- Job: backs a swivel castor's mounting plate under an indoor robot, where the plate stands out sideways from the beam that carries it.
- Datum: the castor's swivel axis, with x outward.
- Below: the castor plate, steel, 50 x 50 x 4 mm, with 5.5 mm holes on a 38 mm square.
- Above: the beam's flat sole, 34 mm wide, from x = 2 to x = 36. It lies 6 mm above the castor plate.
- The two outer M5 screws pass through the beam; the two inner ones have nothing above them but this part.
- Load: up to 210 N upward at the wheel, whose contact can swing 22 mm from the axis to any side.
- Dry indoor floors; 300 a year.

The gap sets the thickness at 6 mm, so what remains is to make the overhanging half of the castor plate stiff. I cut a plain 54 x 54 mm plate from 6061-T6 sheet. It stands 2 mm past the castor plate all round, so the thin steel is backed to its edge.

With the wheel swung inward, the load acts 24 mm from the beam's edge: 210 N × 24 mm = 5.0 N m. At that edge the section is 54 x 6 mm and has no hole in it, so the stress is 5,040 / 324 = 16 MPa, even if the castor plate helps nothing.

Four 5.5 mm holes on the 38 mm square take the same M5 screws as the castor. The corners have a 5 mm radius. The part is symmetrical, so it can't be fitted the wrong way round.

The part in CadQuery (millimetres):

```python
"""Castor shoe. Backs the front castor's plate where it stands out from the carriage."""

import cadquery as cq

CLEAR = {2: 2.4, 2.5: 2.9, 3: 3.4, 4: 4.5, 5: 5.5, 6: 6.6, 8: 9}  # ISO 273 clearance holes


def grid(xs, ys):
    return [(x, y) for x in xs for y in ys]


def corners(dx, dy, x=0, y=0):
    return grid((x - dx / 2, x + dx / 2), (y - dy / 2, y + dy / 2))


CHASSIS_T = 6
CASTOR_PLATE = (50, 50, 5)
CASTOR_HOLES = corners(38, 38)


result = (
    cq.Workplane("XY")
    .box(CASTOR_PLATE[0] + 4, CASTOR_PLATE[1] + 4, CHASSIS_T, centered=(True, True, False))
    .edges("|Z")
    .fillet(CASTOR_PLATE[2])
    .faces(">Z")
    .workplane(origin=(0, 0, CHASSIS_T))
    .pushPoints(CASTOR_HOLES)
    .hole(CLEAR[5])
)
```
